Lift pins in a wafer chamber are pushed into a socket by hand and must not drop out when the socket moves down. This part holds the pin.

All sizes are from the socket's axis.

- Socket: 5.5 mm outside, with a groove 0.7 mm wide and 4.3 mm across at its floor. On one side the groove is cut flat, 1.1 mm from the axis, and so opens into the 2.5 mm pin bore.
- Lift pin: 2.45 to 2.49 mm across, with a groove 2.2 mm across and 0.7 mm wide that lines up with the socket's groove.
- The socket retreats into a 6 mm bore, so nothing may stand out beyond its 5.5 mm.
- Fitted from the side, with no other fastener.
- The pin snaps in and pulls out by hand.
- Vacuum with etch gas; 1,500 a year.

A bent wire is the least that can both grip the socket and spring against the pin. I use 0.5 mm stainless spring wire, 301, which sits freely in the 0.7 mm groove.

The straight leg lies across the flat opening. Its inner side is 1.1 mm from the axis, so it reaches 0.15 mm into the pin bore and just touches the floor of the pin's groove. A full-size pin pushes it outward by 0.13 to 0.15 mm on the way in, and then it drops back.

From the leg, a 0.8 mm corner leads into an arc that follows the groove's floor. The arc runs on 30° past the point opposite the leg, so leg and arc hold the socket between them and the clip can't slide off sideways. The arc's outside is 5.3 mm across, which stays within the socket.

As drawn, the corner doesn't clear the socket. The inside of its bend has a radius of 0.55 mm, and the sharp edge where the flat meets the groove's floor stands 0.1 mm into the wire; this would hold the leg off the flat and cost it some of its 0.15 mm grip on the pin. I therefore ask the socket's designer to round the two edges there to a radius of 0.8 mm before the clip is made. That leaves the bend 0.06 mm clear, where 0.6 mm would leave only 0.01 mm, less than a wire bend varies.

The model, in FreeCAD:

```python
"""Pin clip."""

import math

import FreeCAD as App
import Part
from FreeCAD import Vector

LIFT_PIN_D = 2.5
CLIP_WIRE = 0.5
CLIP_GROOVE_D = 4.3
CLIP_BITE = 0.15
CLIP_CORNER_R = 0.8
CLIP_PAST = 30
CLIP_CHORD = LIFT_PIN_D / 2 - CLIP_BITE + CLIP_WIRE / 2
CLIP_R = (CLIP_GROOVE_D + CLIP_WIRE) / 2
CLIP_CORNER = Vector(((CLIP_R - CLIP_CORNER_R) ** 2 - (CLIP_CHORD - CLIP_CORNER_R) ** 2) ** 0.5, CLIP_CHORD - CLIP_CORNER_R, 0)
CLIP_TURN = math.degrees(CLIP_CORNER.getAngle(Vector(0, 1, 0)))
CLIP_LEG = 2 * CLIP_CORNER.x + CLIP_WIRE
CLIP_WRAP = 180 - CLIP_TURN + CLIP_PAST


def arc_point(centre, radius, turn):
    """Point on a circle, turn degrees clockwise from +Y."""
    a = math.radians(turn)
    return centre + Vector(radius * math.sin(a), radius * math.cos(a), 0)


leg_start = Vector(CLIP_CORNER.x - CLIP_LEG, CLIP_CHORD, 0)
leg_end = Vector(CLIP_CORNER.x, CLIP_CHORD, 0)
corner_end = arc_point(CLIP_CORNER, CLIP_CORNER_R, CLIP_TURN)

leg = Part.LineSegment(leg_start, leg_end)
corner = Part.Arc(leg_end, arc_point(CLIP_CORNER, CLIP_CORNER_R, CLIP_TURN / 2), corner_end)
wrap = Part.Arc(
    corner_end,
    arc_point(Vector(0, 0, 0), CLIP_R, CLIP_TURN + CLIP_WRAP / 2),
    arc_point(Vector(0, 0, 0), CLIP_R, CLIP_TURN + CLIP_WRAP),
)
path = Part.Wire([leg.toShape(), corner.toShape(), wrap.toShape()])

profile = Part.Wire([Part.makeCircle(CLIP_WIRE / 2, leg_start, Vector(1, 0, 0))])
clip = path.makePipeShell([profile], True, False)

result = clip
Part.show(result)
```
